This upright shaft carries a tool magazine and turns it. Heights count from its lower end.

- The magazine's disc is aluminium, with a recess 58 mm across and 3 mm deep that receives the lower end.
- A seal for a 30 mm shaft sits at 15 to 22 mm, in a housing that starts at 15 mm.
- Two 6005 bearings sit at 25 to 37 and 73 to 85 mm. A 4 mm ring and an M25 × 1.5 locknut, 10.5 mm high, follow.
- A reducer's 14 mm shaft comes down on the same axis to 100 mm. Its 5 mm key spans 103 to 123 mm and stands 2 mm proud.

Loads: 680 N hanging, 42 N m of tipping, 32 N m of driving torque and 50 N m when the brake closes. There must be no play in turning. The drive has to lift off upward while the shaft stays. 300 a year.

I turn the shaft and its flange in one piece, 125 mm long, so the tipping moment crosses no joint between them. At the 25 mm seat it makes 42 000 / 1534 = 27 MPa.

The flange is 13 mm thick and 57.9 mm across for the disc's recess, with six M6 threads and a 5 mm dowel hole on a 22 mm radius. Above it come the 30 mm seal land, chamfered so the seal slides on, and the bearing seat of 25.01 mm, ground last. A relief groove ends the seat before the thread.

The top is bored 14 mm, 28 mm deep, and slotted 5 mm wide on one side for the key. Outside it is 20 mm, so a standard clamp collar closes the slot on the key and removes the play. Loosen it, and the drive lifts off.

At the brake's 50 N m the key presses with 6250 N on 30 mm², or 208 MPa. That is too near the yield of S235, so the steel is C45.

The part in CadQuery (millimetres):

```python
"""Hub shaft. Flange for the disc, land for the seal, bearing seats, thread for the locknut, and a hollow end whose slot the clamp collar shuts on the reducer's key.

The origin is its lower end."""

from math import cos, radians, sin
import cadquery as cq

LEAD_IN, PRESS = 0.5, 0.02
RIM_Z = 95
DISC_Z = RIM_Z + 18
DISC_T = 12
DISC_RECESS = 3
DISC_TOP = DISC_Z + DISC_T
BEARING_W = 12
SEAT_D = 25.01
SEAL_BORE = 30
SEAL_LEAD = 1.5
HUB_FILLET = 1
HUB_D = 58
HUB_T = 13
HUB_CIRCLE_R = 22
HUB_SCREWS = 6
HUB_DOWEL_D = 5
HUB_DOWEL_ANGLE = 30
HUB_Z, HUB_PLAY = DISC_TOP - DISC_RECESS, 0.1
CARTRIDGE_Z = HUB_Z + HUB_T + 2
CARTRIDGE_LIP = 10
SPACER_L = 36
LOWER_BEARING_Z = CARTRIDGE_Z + CARTRIDGE_LIP
UPPER_BEARING_Z = LOWER_BEARING_Z + BEARING_W + SPACER_L
COLLAR_Z = UPPER_BEARING_Z + BEARING_W
COLLAR_T = 4
NUT_BORE = 25
NUT_PITCH = 1.5
NUT_T = 10.5
SEAT_TOP, THREAD_RELIEF, THREAD_TOP = COLLAR_Z + 1, (22.7, 2.65), COLLAR_Z + COLLAR_T + NUT_T + NUT_PITCH
DRIVE_D, DRIVE_DEPTH, DRIVE_TOP, DRIVE_NECK_D = 14, 28, THREAD_TOP + 24, 22  # the shaft's hollow end takes the reducer's shaft
DRIVE_KEY_W = 5
DRIVE_SLOT_L = 22.5
GRIP_BORE = 20
GRIP_W = 15
GRIP_Z = DRIVE_TOP - GRIP_W


def polar(r, angle):
    return r * cos(radians(angle)), r * sin(radians(angle))


def ring_of(r, count, start=0):
    return [polar(r, start + 360 * k / count) for k in range(count)]


HUB_HOLES, HUB_DOWEL = ring_of(HUB_CIRCLE_R, HUB_SCREWS), polar(HUB_CIRCLE_R, HUB_DOWEL_ANGLE)

hub, land, seat, thread, neck, grip, c = (HUB_D - HUB_PLAY) / 2, SEAL_BORE / 2, SEAT_D / 2, NUT_BORE / 2, DRIVE_NECK_D / 2, GRIP_BORE / 2, LEAD_IN
shoulder, seat_end, thread_end, neck_end, top = (z - HUB_Z for z in (LOWER_BEARING_Z, SEAT_TOP, THREAD_TOP, GRIP_Z, DRIVE_TOP))
relief, relief_end = THREAD_RELIEF[0] / 2, seat_end + THREAD_RELIEF[1]

shaft = (
    cq.Workplane("XZ")
    .polyline([(0, 0), (hub - c, 0), (hub, c), (hub, HUB_T - c), (hub - c, HUB_T), (land, HUB_T), (land, shoulder - SEAL_LEAD), (land - c, shoulder), (seat, shoulder),
               (seat, seat_end - c), (seat - c, seat_end), (relief, seat_end), (relief, relief_end), (thread, relief_end),
               (thread, thread_end - 2 * c), (thread - 2 * c, thread_end), (neck, thread_end), (neck, neck_end), (grip, neck_end), (grip, top - c), (grip - c, top), (0, top)])
    .close()
    .revolve(360, (0, 0), (0, 1))
)
shaft = (
    shaft.edges("%CIRCLE")
    .filter(lambda e: abs(e.radius() - land) < 0.01)
    .sort(lambda e: e.Center().z)[0]
    .fillet(HUB_FILLET)
)
shaft = (
    shaft.copyWorkplane(cq.Workplane("XY", origin=(0, 0, top)))
    .cskHole(DRIVE_D, DRIVE_D + 2 * c, 90, DRIVE_DEPTH)
)
shaft = (
    shaft.cut(cq.Workplane("XY").pushPoints(HUB_HOLES).circle(6 / 2).extrude(HUB_T))
    .cut(cq.Workplane("XY").pushPoints([HUB_DOWEL]).circle((HUB_DOWEL_D - PRESS) / 2).extrude(HUB_T))
)
slot = cq.Workplane("YZ").center(0, top).slot2D(2 * DRIVE_SLOT_L, DRIVE_KEY_W, 90).extrude(DRIVE_NECK_D)

result = shaft.cut(slot)
```
